Datum: ground under mid-axle; +y rear; mm.
- Continues a robotic mower's floating body downward at the nose, and meets obstacles first.
- Body's lower edge, in plan: (0, −445), (±119, −422), (±228, −307), (±258, −223), (±267, −129). Its height rises from z 111 at the nose to 122 at the rear.
- Five tabs hang from the body, 30 long and 2.1 thick: at (0, −442) to z 105, (±117, −419) to z 106, (±225, −305) to z 113.
- Bosses facing down, with 3.4 holes: (±124, −387, 147) and (±226, −236, 168).
- Casters sweep 58 round (±165, −268), up to z 89. Wheels reach y −120. This part moves 10 toward both.
- The lower edge should lie between z 60 and 85.
- Load: 14 kg stopping from 0.44 m/s, about 500 N for a moment.
- Outdoors, −10 to 50 °C; 20,000 a year.

It takes the knocks, so it is PP, which bends and recovers where a stiffer plastic would crack. It must be a UV-stabilised impact copolymer, since plain PP turns brittle near 0 °C. The strip follows the body's edge. At z 107 it stands 2.5 mm proud of the body's leaning side carried down, which is 4 to 5 mm outside the edge itself, so that obstacles strike the strip before the body. Below that knuckle it runs down almost upright to its lower edge at z 73, which lies 0.8 mm further out for draft. An upright obstacle touches that edge first, and a hard knock bends it in until the knuckle bears too.

A shelf 34 mm wide runs inward under the body's edge and stiffens the strip. It lies above the casters, and the lower wall stays outside their sweep. The ends stop at y −137, which leaves about 7 mm to the wheels when the body is pushed back.

Hollow ⌀14 towers rise from the shelf to the four bosses. Screws that far up would bend under 500 N at the foot, so the shelf has five slots for the body's tabs, with 0.4 mm of play. A knock goes through the tabs into the body. The outer wall is about 3.3 mm thick, and everything draws vertically from a parting at the lower edge.

The model, in FreeCAD:

```python
"""Front bumper. The hood is the floating body that carries it."""

import math
import FreeCAD as App
import Part
from FreeCAD import Vector

WALL = 3
SLOPE = math.tan(math.radians(1))  # usual draft
CLEAR = 4.6
FOOT_Z, BAND_UP = 120, 60
BAND = [(0, -443, 0, -423), (58, -441, 56, -421), (117, -425, 109, -407), (181, -379, 169, -368), (232, -309, 222, -303), (261, -224, 254, -222), (269, -130, 261, -130),
        (267, -30, 259, -30), (262, 70, 254, 70), (256, 148, 247, 145), (226, 206, 215, 194), (172, 248, 164, 230), (90, 279, 88, 263), (0, 286, 0, 271)]
FOOT = [(-470, 110), (-300, 119), (-140, 122), (140, 125), (330, 125)]  # lower edge of the hood, (y, z)
BUMPER_PROUD, LEDGE, BUMPER_GAP = 2.5, 34, 0.3
FRONT_BUMPER = (73, 107, -137)
FRONT_TOWERS = [(124, -387, 147), (226, -236, 168)]  # bumper screws: x, y, foot of the hood's boss
TONGUES = [(0, 111), (4, 112), (8, 119), (21, 125), (26, 99)]  # take a knock from the bumpers: place round the band, height of the hood's edge there (the tabs end 6 lower)


def both(points):
    """Each point and its mirror image on the mower's right."""
    return [(side * x, *rest) for x, *rest in points for side in ((1, -1) if x else (1,))]


def around(half):
    """A closed outline from its left half."""
    return list(half) + [(-p[0], *p[1:]) for p in half[::-1] if p[0]]


def inset(points, by):
    """An anticlockwise outline moved inward."""
    moved = []
    for a, b, c in zip([points[-1], *points], points, [*points[1:], points[0]]):
        m, n = (Vector(p[1] - q[1], q[0] - p[0], 0).normalize() for p, q in ((a, b), (b, c)))
        step = (m + n) * (by / (1 + m.dot(n)))
        moved.append((b[0] + step.x, b[1] + step.y))
    return moved


def blend(values, t):
    """The cubic B-spline over evenly spaced control values, at index t."""
    i = min(max(math.floor(t), 1), len(values) - 3)
    f = t - i
    weights = ((1 - f) ** 3, 3 * f ** 3 - 6 * f * f + 4, -3 * f ** 3 + 3 * f * f + 3 * f + 1, f ** 3)
    return sum(w * v for w, v in zip(weights, values[i - 1:i + 3])) / 6


def smooth(polygon, steps=2):
    """Points on the closed B-spline over a control polygon."""
    ring = [polygon[-1], *polygon, *polygon[:3]]
    return [tuple(blend(column, 1 + k / steps) for column in zip(*ring)) for k in range(len(polygon) * steps)]


def rail(points):
    """A smooth closed curve through points in space, in short edges of four spans each."""
    n = len(points)
    at = lambda k: Vector(*points[k % n])
    way = lambda k: ((at(k + 1) - at(k - 1)) * 8 - at(k + 2) + at(k - 2)) * (1 / 12)
    edges = []
    for k in range(0, n, 4):
        p = [at(k + i) for i in range(5)]
        # poles of the cubic spline through the five points, with the end tangents given
        start = p[0] + way(k) * (1 / 3)
        end = p[4] - way(k + 4) * (1 / 3)
        before = p[1] * 12 - start * 3
        after = p[3] * 12 - end * 3
        middle = (p[2] * 42 - before - after) * (1 / 24)
        poles = [p[0], start, (before - middle * 2) * (1 / 7), middle, (after - middle * 2) * (1 / 7), end, p[4]]
        curve = Part.BSplineCurve()
        curve.buildFromPolesMultsKnots(poles, [4, 1, 1, 1, 4], [0.0, 1.0, 2.0, 3.0, 4.0], False, 3)
        edges.append(curve.toShape())
    return edges


def level(points, z):
    return rail([(x, y, z) for x, y in points])


def skinned(*rails):
    """A solid of ruled faces from rail to rail; the first and the last rail are flat."""
    sides = [Part.makeRuledSurface(a, b) for low, high in zip(rails, rails[1:]) for a, b in zip(low, high)]
    return Part.makeSolid(Part.Shell([Part.Face(Part.Wire(rails[0])), *sides, Part.Face(Part.Wire(rails[-1]))]))


def post(x, y, d, tip, root):
    """A round boss or core pin, d across at its tip and growing with draft toward its root."""
    return Part.makeCone(d / 2 + SLOPE * (tip - root), d / 2, tip - root, Vector(x, y, root))


def rod(x, y, d, z0, z1):
    return Part.makeCylinder(d / 2, z1 - z0, Vector(x, y, z0))


def rib(a, b, tip, root, t=1.6, slope=SLOPE * 0.6):
    """A straight rib from a to b, t thick at its tip."""
    along = Vector(b[0] - a[0], b[1] - a[1], 0).normalize()
    across = Vector(-along.y, along.x, 0)
    sections = []
    for z, grow in ((tip, 0), (root, slope * abs(root - tip))):
        p, q, w = Vector(*a, z) - along * grow, Vector(*b, z) + along * grow, across * (t / 2 + grow)
        sections.append(Part.makePolygon([p - w, q - w, q + w, p + w, p - w]))
    return Part.makeLoft(sections, True, True)


def across_x(profile, x0, x1):
    """A (y, z) outline drawn out along x."""
    points = [Vector(x0, y, z) for y, z in profile]
    return Part.Face(Part.makePolygon(points + points[:1])).extrude(Vector(x1 - x0, 0, 0))


def outline(rows, share):
    """The closed outline that lies a share of the way from the rows' first points to their second."""
    return smooth(around([(x + (u - x) * share, y + (v - y) * share) for x, y, u, v in rows]))


def band_rail(z, depth, lean_to=None):
    return level(inset(outline(BAND, ((lean_to or z) - FOOT_Z) / BAND_UP), depth), z)


def under_foot(lift=0.0):
    """All below the hood's lower edge."""
    return across_x([*[(y, z + lift) for y, z in FOOT], (FOOT[-1][0], 0), (FOOT[0][0], 0)], -330, 330)


def tongues(tip, root, gap=0.0):
    """Tabs that hang from the hood's wall into the bumpers; with a gap, their slots."""
    tabs = []
    for place, z in TONGUES:
        line = [Vector(*p, 0) for p in inset(outline(BAND, (z - FOOT_Z) / BAND_UP), 3.6)]
        for k in sorted({place, -place % len(line)}):
            along = (line[k + 1] - line[k - 1]).normalize() * (15 + 4 * gap)
            tabs.append(rib(*[(p.x, p.y) for p in (line[k] - along, line[k] + along)], z + tip, z + root, 2.1 + 2 * gap))
    return tabs


def bumper_wall(sizes, depth):
    low, knuckle, _ = sizes
    return skinned(band_rail(low - depth * 5, depth - BUMPER_PROUD - 0.8, knuckle), band_rail(knuckle, depth - BUMPER_PROUD), band_rail(135, depth - 1))


def past_bumper(sizes):
    """All beyond a bumper's ends, which lean 3 degrees."""
    end = sizes[2]
    way = math.copysign(2.2, end)
    return across_x([(end - way, 60), (end + 3 * way, 220), (-way * 250, 220), (-way * 250, 60)], -330, 330)


def bumper_outside(sizes, towers):
    body = bumper_wall(sizes, 0).common(under_foot(-BUMPER_GAP))
    body = body.cut(skinned(band_rail(60, LEDGE + 2, sizes[1]), band_rail(140, LEDGE - 1, sizes[1])))
    body = body.cut(past_bumper(sizes))
    return body.fuse([post(x, y, 14, z, 97) for x, y, z in both(towers)])


def bumper_room(sizes, towers):
    room = bumper_wall(sizes, WALL + 0.3).common(under_foot(-BUMPER_GAP - WALL))
    room = room.fuse([post(x, y, 9.4, z - WALL, 90) for x, y, z in both(towers)])
    return room.fuse([rod(x, y, CLEAR, z - 5, z + 1) for x, y, z in both(towers)] + [slot for slot in tongues(1.5, -8, 0.4) if slot.CenterOfMass.y * sizes[2] > 0])


sizes = FRONT_BUMPER
towers = FRONT_TOWERS

strip = bumper_outside(sizes, towers).cut(bumper_room(sizes, towers))

result = strip.removeSplitter()
Part.show(result)
```
